In a knee exercise machine, two roller switches cut the motor if the joint overruns. This part sits on the end of the output shaft, works both switches and carries the angle sensor's magnet. 300 a year.

- Shaft end: 10 mm diameter, 7 mm long, with a flat 4 mm from the axis. It starts at a 20 mm shoulder, the datum.
- Angles are counted from the flat, counterclockwise seen from the shoulder side. In the reference position the rollers stand at 103.9° and 169.9°. The shaft works from -80° to +65°.
- The first switch must trip just past +65°, the second just past -80°. Both stay pressed to the hard stops, 5° further.
- Rollers: 4.8 mm diameter, running 7.2 to 10.2 mm from the shoulder. At rest they reach in to 17.0 mm from the axis, and can be pushed out 2.9 mm. Each switch slides 1.2 mm in or out on its carrier, and is set at assembly to click 2° past its limit.
- Magnet: 6 x 3 mm disc, on the axis, facing a sensor 11.5 mm from the shoulder.
- It must not slip on the shaft. Only switch springs load it.

One lobe serves both switches, because the rollers sit on the same track. It runs 136°, from 256.4° through the flat to 32.4°, so each end arrives 6.5° after its limit. A 9° ramp leads up to it. The roller meets the ramp about 4° before the limit, is 1.3 mm out at the limit and 2.1 mm out 2° past it, where the switch is set to click. Left unset, a switch could cut the motor inside the working range, or too late. Set both with the cam's screw tight, because the D-bore alone leaves about 2° of play each way.

With a switch in the middle of its slide, the base radius of 16.5 mm is 0.5 mm clear of the resting roller, and the lobe's 19.7 mm pushes the roller out 2.7 mm, inside its 2.9 mm. That leaves only 0.2 mm for sliding a switch in. One that must go further in to click 2° past its limit would be pressed too far, and must be replaced.

The cam is 11 mm long, which leaves 0.5 mm to the sensor. A D-shaped bore 8 mm deep takes the shaft and sets the angle. The magnet's 6.1 mm pocket fills the last 3 mm, so the magnet lies flush and 1 mm off the shaft's end. It is glued in flush, because the pocket is 0.1 mm wider than the magnet and has no floor. A radial hole 3.5 mm from the shoulder takes a threaded insert and M3 set screw, clear of the roller track.

Printed PA12 suits the small load and makes the D-bore and lobe in one step without a tool.

CAD program (CadQuery, mm):

```python
"""Limit cam. The shaft's shoulder is at z = 0, and the cam runs down from it to z = -11; the flat faces +x."""

import math
import cadquery as cq

CLEAR = {2: 2.4, 3: 3.4, 4: 4.5, 5: 5.5, 6: 6.6, 8: 9}  # ISO 273 medium


def polar(radius, angle, about=(0, 0)):
    return about[0] + radius * math.cos(math.radians(angle)), about[1] + radius * math.sin(math.radians(angle))


SWITCH_HX = -8.6  # lever's hinge along x
SWITCH_HY = 7.6  # lever's hinge above the mounting holes
SWITCH_REACH = 16  # lever's length from its hinge
SWITCH_LIFT = 12.5  # lever's slope at rest
SWITCH_RISE = 3.4  # roller's axis above the lever
LEAN = 15
SHIN_ANGLE, HEAD_ANGLE = 30, 25  # tilts of the moving shin and of the drive's housing in the reference position; their difference refers SWITCH_ANGLES to the flat
FLEXION = 90 + LEAN - SHIN_ANGLE
KNEE_RANGE = (-5 - FLEXION, 140 - FLEXION)
INSERT_L = 6
STUB_D = 10
STUB_FLAT = 4
CAM_R = 16.5
CAM_LOBE = 19.7
CAM_H = 11
CAM_RAMP = 9
CAM_LATE = 6.5
CAM_SCREW_AT = 3.5
MAGNET_D, MAGNET_H = 6, 3
SWITCH_R, SWITCH_ANGLES = 32.7, (80, 146)  # flexion, extension
ROLLER_AT = polar(SWITCH_RISE, SWITCH_LIFT + 90, polar(SWITCH_REACH, SWITCH_LIFT, (SWITCH_HX, SWITCH_HY)))
SHAFT_TURN = HEAD_ANGLE - SHIN_ANGLE

ROLLER_ANGLES = [a + math.degrees(math.atan2(ROLLER_AT[0], SWITCH_R - ROLLER_AT[1])) - SHAFT_TURN for a in SWITCH_ANGLES]
CAM_LOBE_ENDS = (ROLLER_ANGLES[1] - KNEE_RANGE[0] + CAM_LATE, ROLLER_ANGLES[0] + 360 - KNEE_RANGE[1] - CAM_LATE)

start, end = CAM_LOBE_ENDS
middle = (start + end) / 2
cam = (
    cq.Workplane("XY")
    .moveTo(*polar(CAM_LOBE, start))
    .threePointArc(polar(CAM_LOBE, middle), polar(CAM_LOBE, end))
    .lineTo(*polar(CAM_R, end + CAM_RAMP))
    .threePointArc(polar(CAM_R, middle + 180), polar(CAM_R, start - CAM_RAMP))
    .close()
    .extrude(-CAM_H)
)

# D-shaped socket for the shaft's stub, and the magnet's bore below it
socket_r = STUB_D / 2 + 0.1
flat_x = STUB_FLAT + 0.1
flat_y = math.sqrt(socket_r**2 - flat_x**2)
socket = (
    cq.Workplane("XY")
    .moveTo(flat_x, flat_y)
    .threePointArc((-socket_r, 0), (flat_x, -flat_y))
    .close()
    .extrude(MAGNET_H - CAM_H)
)
magnet_bore = cq.Workplane("XY").circle((MAGNET_D + 0.1) / 2).extrude(-CAM_H)

# radial screw with its threaded insert
screw_plane = cq.Workplane("XZ", origin=(0, CAM_R + 1, -CAM_SCREW_AT))
insert_bore = screw_plane.circle(4 / 2).extrude(INSERT_L + 2)
screw_bore = screw_plane.circle(CLEAR[3] / 2).extrude(CAM_R)

result = cam.cut(socket).cut(magnet_bore).cut(insert_bore).cut(screw_bore)
```
